- Design a cover that keeps dust and splashes off the screws in a robot's shoulder hub. It swings with the arm and must not fly off.
- Datum: the hub's outer face. The opening is 77 mm across for the first 1.5 mm, then 74.5 mm.
- A groove, 75.6 mm across, runs from 11.5 to 14.5 mm deep.
- Screw heads fill the pocket from 16 mm down, out to a diameter of 73 mm.
- The cover should lie flush, go on by hand, and come off for service without harm to hub or cover.
- 900 a year, with no mould.

The cap must bend to pass a 74.5 mm bore and then spring into the groove, so it is turned from acetal, which is tough and springy.

Its rim, 76.7 mm across and 1.5 thick, fills the step in the hub and lies flush. Behind it a skirt reaches 14.5 mm in, 1.5 mm short of the screw heads. A full ring would be much stiffer to push in, so three long slots are milled through the skirt. They leave three fingers, each about 12 mm wide and 1.9 thick.

Each finger carries a bead on a 75.3 mm diameter, which is squeezed by 0.4 mm on its way in. The bead has a gentle ramp in front and a steeper one behind. I expect about 40 N to push the cap on and 110 N to pull it off, to be tested.

A 3 mm hole in the middle takes a hook for removal. It stays open, so a little dust or water may pass there.

The part in FreeCAD (millimetres):

```python
"""Hub cap. Three fingers, with ramps both ways: 40 N to push on, 110 N to pull off."""

import math

import FreeCAD as App
import Part
from FreeCAD import Vector

HUB_POCKET = 74.5
HUB_RIM_D, HUB_RIM_T, HUB_BEAD_D, HUB_BEAD_AT, HUB_SKIRT = 77, 1.5, 75.3, 11.5, 14.5  # the cap snaps into a groove
FINGER_R, FINGER_ROOT, FINGER_GAP_ANGLE, FINGER_GAP_W = 36.2, 2, 85, 10


def land(d, z0, z1):
    """A diameter from z0 to z1."""
    return [(d / 2, z0), (d / 2, z1)]


HUB_CAP = ([(HUB_POCKET / 2 - 0.3, -HUB_SKIRT), *land(HUB_BEAD_D, -HUB_BEAD_AT - 1, -HUB_BEAD_AT - 0.5), *land(HUB_POCKET - 0.2, -HUB_BEAD_AT, -HUB_RIM_T),
            *land(HUB_RIM_D - 0.3, -HUB_RIM_T, 0)], land(HUB_POCKET - 4, -HUB_SKIRT, -FINGER_ROOT) + land(3, -FINGER_ROOT, 0))  # a hook in the hole pulls it off


def turn(outside, inside):
    """Revolves an outline about z, less its bore."""
    points = [Vector(r, 0, z) for r, z in inside + outside[::-1]]
    half = Part.Face(Part.makePolygon(points + points[:1]))
    return half.revolve(Vector(0, 0, 0), Vector(0, 0, 1), 360)


def gap_point(r, angle, along=0):
    """A point at the finger root, at a radius and angle, then along the tangent."""
    a = math.radians(angle)
    return Vector(r * math.cos(a) - along * math.sin(a), r * math.sin(a) + along * math.cos(a), -FINGER_ROOT)


cap = turn(*HUB_CAP)

# The gap between two fingers is an arc slot with round ends
w = FINGER_GAP_W / 2
r_in, r_out, end = FINGER_R - w, FINGER_R + w, FINGER_GAP_ANGLE
slot = Part.Wire([
    Part.Arc(gap_point(r_out, 0), gap_point(r_out, end / 2), gap_point(r_out, end)).toShape(),
    Part.Arc(gap_point(r_out, end), gap_point(FINGER_R, end, w), gap_point(r_in, end)).toShape(),
    Part.Arc(gap_point(r_in, end), gap_point(r_in, end / 2), gap_point(r_in, 0)).toShape(),
    Part.Arc(gap_point(r_in, 0), gap_point(FINGER_R, 0, -w), gap_point(r_out, 0)).toShape(),
])
gap = Part.Face(slot).extrude(Vector(0, 0, -HUB_SKIRT))
for angle in (0, 120, 240):
    cap = cap.cut(gap.rotated(Vector(0, 0, 0), Vector(0, 0, 1), angle))

result = cap.removeSplitter()
Part.show(result)
```
